- Red release that holds a drive tray's lever shut. A finger slides it right (+y) to free the lever; a spring returns it.
- Datum: x = 0 is a steel wall behind it, +x faces the user; z = 0 is mid-height.
- Lever catch, shut: front face x 15, tip y 22.1, 8 high. It arrives from the front, with a 35° ramp on its leading corner, and must push the button aside unaided.
- Housing: rear track 12.0 high, x 0 to 10.7, left end y 15.3; passage 10.4 high ahead of it; right wall y 35.8; front window 11.2 high. It goes in from behind.
- Spring: 3.2 outside, 2.4 inside, axis x 10.7, z 0; far seat y 36.6; 12.5 long at rest, 1.3 N there and 3.1 N after 2.3 of travel.
- The finger also presses rearward with 10 N; release must take 10 N at most, without jamming.
- Runs dry; 500,000 a year.

Running dry against steel and plastic under a pressing finger calls for a slippery material, so the button is moulded in acetal. The finger pushes some 18 ahead of the skids' feet, so the button tips: with friction of about 0.3 and the finger at the middle rib, the shoulders press on the ledge with some 3 N and the skids' right ends on the steel with 13 N. At full travel the release then takes 3.1 + 0.3 × (13 + 3), some 8 N. At the last rib it comes close to the 10 N allowed, with nothing to spare; both are still to be tested.

A beak lies in front of the catch and overlaps it by 1.5. The 2.3 stroke clears it with 0.8 to spare. A 35° ramp on the beak matches the catch's, so a closing lever pushes the button aside.

Two skids, 11.5 high overall, run between the housing's ledge and the steel. Their shoulders reach left to y 15.3, well past the body at 22.7. That gives 18.2 of length along the ledge against cocking, and the shoulders' ends are the rest stop.

The spring sits in a pocket on a 2.1 peg, 6 long, well short of the spring's shortest length of 10.2. Three ribs give the finger grip. The gate lies in a gap of a skid, off the running faces.

The part in OpenSCAD (millimetres):

```openscad
// Button.

$fn = 96;

DRAFT = 0.5;
LEAN = tan(DRAFT);
PLAY = 0.2;
NEAR = 0.05;
POCKET_R = 0.5;  // inside corners of mouldings
FRONT_H = 14;
FRONT_Y = 40;
FRONT_X = 21;
FACE_X = 17;
CATCH_X = [13, 15];
RAMP_L = 1.5;  // on the catch and on the button's beak
RAMP_ANGLE = 35;
RAMP_W = RAMP_L * tan(RAMP_ANGLE);
TRACK_X = 10.7;
MOUTH_Y = 35.8;
STROKE = 2.3;
BUTTON_Y = [22.7, MOUTH_Y - STROKE];
BUTTON_H = 10.1;
BEAK_Y = 20.6;
BEAK_X = CATCH_X[1] + NEAR;
RIBS = [[27, 1.3, 17.7], [29.4, 1.3, 18], [32.2, 2.2, 18.6]];  // y, width, crest
SKID_X = [PLAY, TRACK_X - NEAR];
SKID_Y = 15.3;
SKID_H = 11.5;
BUTTON_WALL = 1.4;
GATE_Y = 28;
GATE_W = 2.4;
SPRING_X = 10.7;
SPRING_D = 3.2;
SPRING_SEAT = 0.8;
POCKET_X = [SPRING_X - SPRING_D / 2 - PLAY, FACE_X - BUTTON_WALL];
PEG_D = 2.1;
PEG_L = 6;
SPRING_Y = [BUTTON_Y[0] + BUTTON_WALL, MOUTH_Y + SPRING_SEAT];

left = BUTTON_Y[0];
right = BUTTON_Y[1];
foot = SKID_X[0];
shoulder = SKID_X[1];
crest = FRONT_X;
skid = SKID_H / 2;
back = POCKET_X[0] - BUTTON_WALL;
inner = skid - BUTTON_WALL;
eps = 0.01;

// From above: beak with its ramp, face and three ribs
module plan() {
    polygon([
        [foot, right], [foot, left], [BEAK_X, left - BEAK_X * LEAN], [BEAK_X, BEAK_Y],
        [FACE_X - RAMP_L, BEAK_Y], [FACE_X, BEAK_Y + RAMP_W], [FACE_X, right]
    ]);
    for (rib = RIBS) {
        width = rib[1];
        hull()
            for (x = [rib[2] - 1.5 * width, rib[2] - width / 2])
                translate([x, rib[0]]) circle(d = width);
    }
}

// The skids' shoulders reach out to the left, so that the button doesn't cock
module shoulders() {
    for (z = [-skid - eps, inner])
        translate([back + PLAY, SKID_Y, z])
            cube([shoulder - back - PLAY, left - SKID_Y, BUTTON_WALL + eps]);
}

// From the side: two skids that run between the housing's ledges and the steel wall
module side() {
    upper = [
        [crest, BUTTON_H / 2 - (crest - shoulder) * LEAN], [shoulder, BUTTON_H / 2], [shoulder, skid],
        [0, skid - shoulder * LEAN], [0, inner], [back, inner - back * LEAN]
    ];
    lower = [for (i = [len(upper) - 1 : -1 : 0]) [upper[i][0], -upper[i][1]]];
    rotate([90, 0, 0])
        linear_extrude(2 * FRONT_Y, center = true)
            polygon(concat(upper, lower));
}

// A gap in each skid keeps the gate off the running faces
module gap() {
    narrowing = 2 * TRACK_X * LEAN;
    difference() {
        translate([0, GATE_Y, 0])
            rotate([90, 0, 90])
                linear_extrude(TRACK_X, scale = [1 - narrowing / GATE_W, 1 - narrowing / FRONT_H])
                    square([GATE_W, FRONT_H], center = true);
        translate([back, left, -BUTTON_H / 2])
            cube([crest, right - left, BUTTON_H]);
    }
}

// Pocket and peg for the spring
module pocket() {
    depth = right - SPRING_Y[0];
    corner_z = BUTTON_H / 2 - BUTTON_WALL - POCKET_R;
    translate([0, right + eps, 0])
        rotate([90, 0, 0])
            hull()
                for (x = [POCKET_X[0] + POCKET_R, POCKET_X[1] - POCKET_R], z = [-corner_z, corner_z])
                    translate([x, z, 0])
                        cylinder(h = depth + eps, r1 = POCKET_R + eps * LEAN, r2 = POCKET_R - depth * LEAN);
}

module peg() {
    lean = tan(2 * DRAFT);
    translate([SPRING_X, SPRING_Y[0] - eps, 0])
        rotate([-90, 0, 0])
            cylinder(h = PEG_L + eps, r1 = PEG_D / 2 + eps * lean, r2 = PEG_D / 2 - PEG_L * lean);
}

module button() {
    difference() {
        intersection() {
            union() {
                linear_extrude(SKID_H + 2 * eps, center = true) plan();
                shoulders();
            }
            side();
        }
        gap();
        pocket();
    }
    peg();
}

button();
```
